A crane grab's round housing, 940 mm in diameter, has an opening through which fitters reach the hydraulic filter. This piece closes it against wet refuse and dust. From the opening's centre, it spans 11 degrees to either side and 250 mm up and down. Six M8 threads in the housing lie at 13.3 degrees to either side, at heights of -250, 0 and 250 mm. A 3 mm rubber gasket lies between, squeezed by 0.5 mm. Nothing presses from inside, but refuse knocks against the outside. Two go on each grab, 60 a year.

A flat lid would need a welded frame on the round housing. I roll the cover to the housing's curve, so the gasket is squeezed evenly and little stands out to catch refuse: the cover's edge by 6.5 mm, and the bolts' heads by about 5 mm more. The inner radius is 472.5 mm: 470 for the housing plus 2.5 for the squeezed rubber.

The cover is 31 degrees wide and 580 mm high. It laps the opening by about 37 mm at the sides and 40 mm above and below, which puts the bolts near the middle of the side lap, with rubber on both sides of them.

The bolts are 250 mm apart, so the sheet between them must be stiff enough to keep the gasket pressed. I choose 4 mm S235, which also stands knocks. The six holes are 9 mm, clearance for M8, and are drilled after rolling so that they point at the housing's axis. The cover is cut flat first, about 257 mm wide.

CAD program (FreeCAD, mm):

```python
"""Hatch cover. The z axis is the housing's, and the opening's centre lies at z = 810.
The cover runs clockwise from +x, so its middle is at -15.5 degrees."""

import math

import FreeCAD as App
import Part
from FreeCAD import Vector

SIDES = (-1, 1)
CLEAR = {8: 9, 12: 13.5, 16: 17.5, 20: 22, 24: 26}  # clearance holes, ISO 273
BODY_D = 940
COVER_ARC = 31
COVER_Z = (520, 1100)
COVER_T = 4
GASKET_T = 3
GASKET_SQUEEZE = 0.5
COVER_R = BODY_D / 2 + GASKET_T - GASKET_SQUEEZE
COVER_BOLTS = [(side * 13.3, z) for side in SIDES for z in (560, 810, 1060)]  # degrees from its middle, height


def polar(radius, angle):
    a = math.radians(angle)
    return Vector(radius * math.cos(a), radius * math.sin(a), 0)


def shell_strip(r, thickness, middle, opening, z_from, z_to):
    """So many degrees of a tube whose inner radius is r."""
    start = middle - opening / 2
    inner = polar(r, start)
    outer = polar(r + thickness, start)
    low = Vector(0, 0, z_from)
    high = Vector(0, 0, z_to)
    profile = Part.makePolygon([inner + low, outer + low, outer + high, inner + high, inner + low])
    return Part.Face(profile).revolve(Vector(0, 0, 0), Vector(0, 0, 1), opening)


r = COVER_R
thickness = COVER_T

cover = shell_strip(r, thickness, -COVER_ARC / 2, COVER_ARC, *COVER_Z)

holes = []
for off, z in COVER_BOLTS:
    angle = off - COVER_ARC / 2
    base = polar(r - thickness, angle) + Vector(0, 0, z)
    holes.append(Part.makeCylinder(CLEAR[8] / 2, 3 * thickness, base, polar(1, angle)))

result = cover.cut(holes)
Part.show(result)
```
